In a robot vacuum, air leaves a removable dust cartridge upward through its filter and enters a window in the roof of the cartridge's bay. This part closes the gap between the two.

Datum: the middle of the window, x along the cartridge's sliding direction.

- Roof above: flat, with a window of 50 mm (x) by 88 mm.
- Filter frame below: flat top from x = -30.8 to +29.8 mm, 107.6 mm wide. Its air openings cover 50 x 92 mm about the datum.
- Gap between the faces: 2 mm.
- The cartridge slides in along x under the part, by hand, about once a day; its leading edge is chamfered.
- Suction inside: up to 3,500 Pa. Dust and damp air.
- The part stays in the robot when the cartridge leaves.
- 100,000 a year.

The seal has to fill a 2 mm gap, let a cartridge slide under it and cost almost nothing. Soft foam sheet, cut on a steel-rule die, does that. At 3 mm thick it is squeezed by 1 mm, a third of its height, which leaves something in hand for warped mouldings.

The opening is 50 x 92 mm, so it leaves the filter's air openings free but for the very corners. The outside is 58 x 100 mm, which keeps the 4 mm band wholly on the filter frame, with 0.8 mm to spare at the tighter end.

The band's area is 58 x 100 - 50 x 92 = 1,200 mm². Each kPa of foam pressure therefore presses on the cartridge with 1.2 N, so the grade must be soft. Suction pulls a long side inward with 3,500 Pa x 2 mm x 100 mm = 0.7 N, which adhesive on the roof side holds. The sliding cartridge drags on it harder: a foam that pushes back with 10 kPa presses with 12 N, and with a friction coefficient of 1 the drag is 12 N too. Over 1,200 mm² that is 10 kPa of shear, which the adhesive also holds. The corners are rounded, 5 mm outside and 2 mm inside.

The part in FreeCAD (millimetres):

```python
"""Roof gasket. The middle of the window lies at x = 57, y = 0; z = 0 is the face toward the cartridge."""

import FreeCAD as App
import Part
from FreeCAD import Vector

GASKET_T = 3
GRID_X = (32, 82)
GRID_Y = 46


def rounded_box(x0, x1, y0, y1, r):
    box = Part.makeBox(x1 - x0, y1 - y0, GASKET_T, Vector(x0, y0, 0))
    upright = [e for e in box.Edges if e.BoundBox.ZLength > GASKET_T / 2]
    return box.makeFillet(r, upright)


outside = rounded_box(GRID_X[0] - 4, GRID_X[1] + 4, -GRID_Y - 4, GRID_Y + 4, 5)
window = rounded_box(*GRID_X, -GRID_Y, GRID_Y, 2)

result = outside.cut(window)
Part.show(result)
```
